Please design the body-side half of a robot's forearm shell, 600 a year; each robot has a left and a right arm.

Datum: x from the elbow axis toward the hand, z outward from the inner face of the arm's flat metal spine. The outer half is given. At x 130 it is 88 mm wide and stands 18 mm out from the parting line; it runs from x -28 to 272. The parting line is a smooth curve through z +8 at the elbow end, -2 at x 122 and -14 at the fingertip, with a 0.8 mm seam. Inside its rim, along both flanks, the outer half has a rebate that starts 1.5 mm below its skin and is 2.1 mm deep.

Two 3.5 mm thread-forming screws come through the outer half and the spine at x 58 and 150, and reach z -10.5. A visitor may pull the fingertip with 40 N. The whole forearm should stay under 45 mm thick.

A curved shell with a lip and screw bosses, 600 times a year, suits injection moulding in an aluminium tool. ABS takes paint and thread-forming screws. The shape is symmetric about its length, so one moulding serves both arms.

The wall is 3 mm and the half is 20 mm deep, which makes the forearm 38 mm thick. The sides have draft from the parting line. A lip 1.2 mm thick stands 2.8 mm above the rim along both flanks. It enters the rebate with 0.15 mm of play, keeps the halves flush and closes the view through the seam there. Round the elbow end and the fingertip there is no lip, and the 0.8 mm gap stays open to the eye.

Two bosses, 7.2 mm across at the tip, rise to the spine. Each is cored to 2.8 mm, so the screws bite over 10.5 mm. The core thins the plastic against sink marks, but at the foot the boss's wall is still 2.5 mm, 84% of the shell's 3 mm, where about 60% is usual. Faint marks may show on the skin, and must be filled before painting. Pulled with 40 N at the tip, the screw at x 150 holds 40 x 214 / 92 = 93 N.

The model, in CadQuery:

```python
"""Forearm inner. x is the brief's; the spine's inner face, the brief's z 0, lies at z 201 here."""

import math
import cadquery as cq


class Egg:
    def __init__(self, ends, width, near, far, fullness, middle):
        self.ends, self.width, self.near, self.far = ends, width, near, far
        self.fullness, self.middle = fullness, middle


WALL = 3
SEAM = 0.8
LIP = (1.65, 2.85)
LIP_HEIGHT = 2.8
FOREARM = Egg((-28, 272), (44, 130, 3, 2.4), (20, 130, 3, 2.4), (18, 130, 3, 2.4), (2.3, 2.3), (209, 199, 187))
LIP_SPANS = [(35, 145), (-145, -35)]
DRAFT = 1.2
MID_WALL = 2.2
DOWN = (0, 0, -1)
FOREARM_SCREWS = [(58, 201), (150, 201)]


def running(steps):
    """The running total of the steps, from 0."""
    run = [0]
    for step in steps:
        run.append(run[-1] + step)
    return run


def last_within(run, s):
    """The index of the last total that is no more than s."""
    return sum(total <= s for total in run) - 1


def section(x, y0, y1, z0, z1, n, mid, slope):
    """The outline across X at x: y0 to y1 wide at height mid, z0 to z1 high. n, (above, below): 2 an ellipse, 3 full, 6 nearly square. Both halves lean in from mid by slope, the draft."""
    y, half, edges = (y0 + y1) / 2, (y1 - y0) / 2, []
    for high, power in zip((z1 - mid, z0 - mid), n):
        lean = min(slope * abs(high), 0.6 * half)
        turns = [k * math.pi / 400 for k in range(401)]
        rise = [abs(math.sin(t)) ** (2 / power) if 0 < k < 400 else 0 for k, t in enumerate(turns)]
        fine = [
            cq.Vector(x, y + (half - lean * r) * math.copysign(abs(math.cos(t)) ** (2 / power), math.cos(t)), mid + high * r)
            for t, r in zip(turns, rise)
        ]
        run = running((b - a).Length for a, b in zip(fine, fine[1:]))
        spots = [(last_within(run, s), s) for s in (run[-1] * k / 12 for k in range(1, 12))]
        points = [fine[0], *(fine[i] + (fine[i + 1] - fine[i]) * ((s - run[i]) / (run[i + 1] - run[i])) for i, s in spots), fine[-1]]
        ways = [cq.Vector(0, -lean, way * high).normalized() * (run[-1] / 12) for way in (1, -1)]
        edges.append(cq.Edge.makeSpline(points, tangents=ways, parameters=list(range(13)), scale=False))
    return cq.Wire.assembleEdges(edges)


def widest_line(egg, x):
    t = (x - egg.ends[0]) / (egg.ends[1] - egg.ends[0])
    start, half, end = egg.middle
    return start * (1 - t) * (1 - 2 * t) + 4 * half * t * (1 - t) + end * t * (2 * t - 1)


def egg_body(egg, inset=0, sections=44, tip=0.05):
    """The egg's solid, or the room inside a wall of that inset; both halves have draft from the widest line."""
    start, end = egg.ends[0] + inset, egg.ends[1] - inset

    def sizes(x):
        for size, widest, before, after in (egg.width, egg.near, egg.far):
            share, power = ((widest - x) / (widest - start), before) if x < widest else ((x - widest) / (end - widest), after)
            yield (size - inset) * (1 - share**power) ** (1 / power)

    fine = [(x, *sizes(x)) for x in (start + (end - start) * (1 - math.cos(k * math.pi / 4000)) / 2 for k in range(1, 4000))]
    fine = [row for row in fine if row[1] > tip * egg.width[0] and min(row[2:]) > 1.2]
    run = running(math.hypot(b[0] - a[0], 1.5 * max(abs(v - u) for u, v in zip(a[1:], b[1:]))) for a, b in zip(fine, fine[1:]))
    rows = [fine[last_within(run, run[-1] * k / (sections - 1))] for k in range(sections)]
    wires = []
    for before, (x, half, near, far), after in zip(rows[:1] + rows, rows, rows[1:] + rows[-1:]):
        steep, mid = min(math.hypot(1, (after[1] - before[1]) / (after[0] - before[0])), 4), widest_line(egg, x)
        wires.append(section(x, -half, half, mid - near, mid + far, egg.fullness, mid, steep * math.tan(math.radians(DRAFT))))
    return cq.Solid.makeLoft(wires)


def beyond(egg, inset=SEAM / 2, reach=300, past=60):
    """All that lies past the rim of the egg's near half shell; the rim stands inset from the widest line."""
    first, last = egg.ends[0] - past, egg.ends[1] + past
    middle = (first + last) / 2
    a, half, b = (widest_line(egg, x) - inset for x in (first, middle, last))
    return (
        cq.Workplane("XZ", origin=(0, reach, 0))
        .moveTo(first, a)
        .bezier([(middle, half * 2 - (a + b) / 2), (last, b)], includeCurrent=True)
        .lineTo(last, b + reach)
        .lineTo(first, a + reach)
        .close()
        .extrude(2 * reach)
    )


def rim_bands(egg, outer, inner):
    """Walls along the pull, between two depths under the egg's widest line, wherever its lip runs."""
    size, widest, *powers = egg.width

    def point(degrees, inset):
        along, aside = math.cos(math.radians(degrees)), math.sin(math.radians(degrees))
        power = powers[along > 0]
        full = (abs(along) ** power + abs(aside) ** power) ** (1 / power)
        return (widest + (abs(egg.ends[along > 0] - widest) - inset) * along / full, (size - inset) * aside / full)

    bands = []
    for first, last in LIP_SPANS:
        count = (last - first) // 4
        a, b = ([point(first + (last - first) * k / count, inset) for k in range(count + 1)] for inset in (outer, inner))
        bands.append(
            cq.Workplane("XY", origin=(0, 0, min(egg.middle) - 10))
            .spline(a)
            .lineTo(*b[-1])
            .spline(b[::-1])
            .close()
            .extrude(max(egg.middle) - min(egg.middle) + 20)
        )
    return bands


def lips(egg):
    """They stand on the rim of the near half, close the seam and keep the far half flush."""
    return [band.intersect(beyond(egg, SEAM / 2 + 0.3)).cut(beyond(egg, SEAM / 2 - LIP_HEIGHT)) for band in rim_bands(egg, *LIP)]


def taper(radius, start, length, draft):
    """A cone down from its start that widens by the draft."""
    return cq.Solid.makeCone(radius, radius + length * math.tan(math.radians(draft)), length, cq.Vector(*start), cq.Vector(*DOWN))


def arm_bosses(shell, room, boss_room, screws):
    """Cored bosses for thread-forming screws, from the inner shell up to the spine."""
    for x, z in screws:
        top = (x, 0, z)
        shell = shell.union(cq.Workplane(obj=taper(3.6, top, 40, draft=0.6)).intersect(cq.Workplane(obj=boss_room)))
        drop = cq.Edge.makeLine(cq.Vector(*top), cq.Vector(x, 0, z - 60)).intersect(room)
        depth = z - min(vertex.Z for vertex in drop.Vertices())
        shell = shell.cut(cq.Workplane(obj=taper(1.4, top, depth - 0.5, draft=-0.3)))
    return shell


room = egg_body(FOREARM, WALL)
shell = cq.Workplane(obj=egg_body(FOREARM)).cut(cq.Workplane(obj=room)).cut(beyond(FOREARM))
for lip in lips(FOREARM):
    shell = shell.union(lip)

result = arm_bosses(shell, room, egg_body(FOREARM, MID_WALL), FOREARM_SCREWS)
```
